A tilting camera shell hangs in its fork on two trunnions. This is the undriven one. It also lets the camera's lead through and ends the tilt travel. Datum: the floor of its seat in the shell, measured outward.

- Shell: seat 17 mm across, 2.5 deep, on an O-ring. Four M2 threads at 4.7 radius, square to each other; a 2.5 mm dowel hole at 4.5 radius, between two of them.
- Fork: bore 17.1 from 3 to 5.6, with a lead-in behind it, to be sealed against water and 1 bar of gas. Then a bearing, 17 bore, from 7 to 12.
- Stop pins: two, 3 mm across, at 16 radius, 25 degrees either side of forward, standing from 12 to 14. Travel is 135 degrees each way, under 1 N m.
- Lead: in a liner tube 3.75 outside. A spool for it sits on the end at 14, turned by two 3.6 mm pegs at 4.7 radius.
- 150 a year.

Journal, seal and stop are made as one piece, so there is nothing to work loose inside the head. It is turned from 303 stainless with a disc on its end, and the stop lug is milled from that disc.

The journal is 16.98 over its whole length, for the shell's seat and the bearing alike. A groove centred 4.8 out holds a 1.5 mm O-ring against the plain part of the fork's bore. A 19.8 flange lies over the bearing's inner ring only, with 0.05 of play.

The lug is 8 wide and 1.5 thick, reaches 16 from the axis and points backward. At 135 degrees its flank meets a pin. With a lever of 15 mm, 1 N m gives 67 N there.

A 3.8 bore takes the liner. The four screw heads sink into counterbores 5 deep, which leaves 3 mm above them for the spool's pegs. The dowel takes the torque: 1 / 0.0045 = 222 N, so the M2 screws only clamp.

CAD program (FreeCAD, mm):

```python
"""Tilt trunnion."""

from math import cos, radians, sin, sqrt

import FreeCAD as App
import Part
from FreeCAD import Vector

BEARINGS = {"6803": (17, 26, 5)}
GROOVES = {1.5: (2, 1.2)}  # O-ring cord: groove width and depth
LEAD_IN = 0.3
SNUG = 0.02
END_FLOAT = 0.1  # of the shell with its two trunnions, between the fork's bearings; half of it lies at each flange
FORK_GAP = 23.5
FORK_POCKET_X = 32.5
TRUNNION_D, TRUNNION_FLANGE, TRUNNION_IN, TRUNNION_SCREW, TRUNNION_HEAD = 17, 19.8, 20.5, 4.7, 34.5
TRUNNION_PIN, TRUNNION_PIN_PCD = 2.5, 9  # the dowel that carries the tilt torque
LUG_L = 16
LUG_W = 8
LUG_T = 1.5


def ring_of(count, pcd, start=0):
    return [Vector(pcd / 2 * cos(radians(start + 360 * k / count)), pcd / 2 * sin(radians(start + 360 * k / count)), 0) for k in range(count)]


def turned(*points):
    """A solid of revolution about Z through (diameter, z) corners."""
    corners = [Vector(d / 2, 0, z) for d, z in points]
    section = Part.Face(Part.makePolygon(corners + corners[:1]))
    return section.revolve(Vector(0, 0, 0), Vector(0, 0, 1), 360)


def o_groove(d, middle, cord):
    """Corners of an O-ring groove in a diameter d, in rising z."""
    width, depth = GROOVES[cord]
    root = d - 2 * depth
    return [(d, middle - width / 2), (root, middle - width / 2), (root, middle + width / 2), (d, middle + width / 2)]


TILT_BEARING_X = FORK_POCKET_X - BEARINGS["6803"][2]
TRUNNION_SCREW_SPOTS, TRUNNION_DOWEL_SPOT = ring_of(4, 2 * TRUNNION_SCREW), ring_of(1, TRUNNION_PIN_PCD, 45)
TRUNNION_SEAL_AT = (FORK_GAP + TILT_BEARING_X - 0.4) / 2 - TRUNNION_IN
TRUNNION_FLANGE_AT, TRUNNION_L = FORK_POCKET_X - TRUNNION_IN + END_FLOAT / 2, TRUNNION_HEAD - TRUNNION_IN
TRUNNION_BORE = 3.8
TRUNNION_LEAD_IN = 0.3
TRUNNION_GRIP = 9


def trunnion_corners(end):
    """The pilot in the shell, a groove for the O-ring in the fork, and a flange on the bearing."""
    d = TRUNNION_D - SNUG
    return [(d - 2 * TRUNNION_LEAD_IN, 0), (d, TRUNNION_LEAD_IN), *o_groove(d, TRUNNION_SEAL_AT, 1.5),
            (d, TRUNNION_FLANGE_AT), (TRUNNION_FLANGE, TRUNNION_FLANGE_AT), (TRUNNION_FLANGE, end)]


def lug_outline(z):
    """The flange's circle with the lug on its -x side, and a fillet in each corner between them."""
    r, half, fillet = TRUNNION_FLANGE / 2, LUG_W / 2, 3.5
    cy = half + fillet
    cx = -sqrt((r + fillet) ** 2 - cy ** 2)
    centre = Vector(cx, cy, 0)
    on_circle = centre * (r / (r + fillet))
    on_lug = Vector(cx, half, 0)
    towards = centre * (-1 / (r + fillet)) + Vector(0, -1, 0)
    middle = centre + towards * (fillet / towards.Length)

    def low(p):
        return Vector(p.x, -p.y, 0)

    end = Vector(-LUG_L, half, 0)
    edges = [
        Part.Arc(low(on_circle), Vector(r, 0, 0), on_circle).toShape(),
        Part.Arc(on_circle, middle, on_lug).toShape(),
        Part.LineSegment(on_lug, end).toShape(),
        Part.LineSegment(end, low(end)).toShape(),
        Part.LineSegment(low(end), low(on_lug)).toShape(),
        Part.Arc(low(on_lug), low(middle), low(on_circle)).toShape(),
    ]
    outline = Part.Face(Part.Wire(edges))
    outline.translate(Vector(0, 0, z))
    return outline


def make_tilt_trunnion():
    """The hollow trunnion, through which the camera's lead passes. Its lug meets the two stop pins, inside the dry cheek."""
    under = TRUNNION_L - LUG_T
    body = turned((0, 0), *trunnion_corners(under), (0, under))
    lug = lug_outline(under).extrude(Vector(0, 0, LUG_T))
    trunnion = body.fuse(lug)

    mouth = TRUNNION_BORE + 2 * TRUNNION_LEAD_IN
    bore = turned((0, 0), (mouth, 0), (TRUNNION_BORE, TRUNNION_LEAD_IN),
                  (TRUNNION_BORE, TRUNNION_L - TRUNNION_LEAD_IN), (mouth, TRUNNION_L), (0, TRUNNION_L))

    # Screw holes with flat seats for the heads
    screw = turned((0, 0), (2.2, 0), (2.2, TRUNNION_GRIP), (4, TRUNNION_GRIP), (4, TRUNNION_L), (0, TRUNNION_L))

    # Reamed dowel hole, with the end of its pilot drill's hole
    d, depth = TRUNNION_PIN - SNUG, 3
    pilot = round(d - 0.2, 1)
    dowel = turned((0, 0), (d + 2 * LEAD_IN, 0), (d, LEAD_IN), (d, depth),
                   (pilot, depth), (pilot, depth + 0.8), (0, depth + 0.8))

    tools = [bore]
    tools += [screw.translated(spot) for spot in TRUNNION_SCREW_SPOTS]
    tools += [dowel.translated(spot) for spot in TRUNNION_DOWEL_SPOT]
    return trunnion.cut(tools)


result = make_tilt_trunnion()
Part.show(result)
```
